This grip is what a fingertip draws forward to unlock a fibre transceiver, and it must also click shut and join the two ends of the wire handle. Taking the middle of the handle's top bar as datum, the 0.8 mm square wire runs along x with a 0.4 mm gap at the middle and starts to bend at x ±5.65 mm; the housing's roof is 1.0 mm below, and the handle turns about an axle 1.4 mm ahead and 9.85 mm below. A ridge of 0.6 mm radius on the housing, centred 0.94 mm ahead and 1.29 mm below, must hold it shut, yet let go at no more than 10 N. It then passes on a 12.5 N pull, between 0 and 70 °C, in 200,000 modules a year.

The grip has to yield at the ridge and still hold the wire, so it is TPU of 95 Shore A, moulded directly over both wire ends. Each end is buried for 5.1 mm, and a web of plastic fills the gap between them.

A plain cylinder of 2.0 mm diameter just rests on the roof and leaves 0.6 mm of plastic over the wire's flats. At 10.6 mm long it ends before the bends, so the mould closes on straight wire.

The diameter also sets the click. The bar's middle swings at a radius of 9.95 mm, so the sleeve's underside passes at 8.95 mm. The ridge reaches 9.17 mm. The sleeve must therefore squeeze by 0.22 mm, less the play in the axle. I estimate a finger force of 4 to 5 N, which a test must confirm.

The part in OpenSCAD (millimetres):

```openscad
/* Grip sleeve, in the module's coordinates: x along the bar, y to the rear, z up.
   The middle of the handle's top bar lies at (0, 3.1, 11.35). */

$fn = 96;

HEIGHT = 8.55;
UNDER = 2.0;                // underside of the module's plug-in part
TOP = UNDER + HEIGHT;
SHEET = 0.2;
BODY_TOP = TOP - SHEET;
WIRE = 0.8;
WIRE_R = 0.25;
BAR_Y = 3.1;
END_GAP = 0.4;
SLEEVE_D = 2.0;
SLEEVE_L = 10.6;
BAR_Z = BODY_TOP + SLEEVE_D / 2;

eps = 0.01;

// One end of the wire in the sleeve
module bore() {
    translate([END_GAP / 2, BAR_Y, BAR_Z])
        rotate([90, 0, 90])
            linear_extrude((SLEEVE_L - END_GAP) / 2 + eps)
                offset(r = WIRE_R)
                    square(WIRE - 2 * WIRE_R, center = true);
}

module sleeve() {
    difference() {
        translate([-SLEEVE_L / 2, BAR_Y, BAR_Z])
            rotate([90, 0, 90])
                cylinder(d = SLEEVE_D, h = SLEEVE_L);
        bore();
        mirror([1, 0, 0]) bore();
    }
}

sleeve();
```
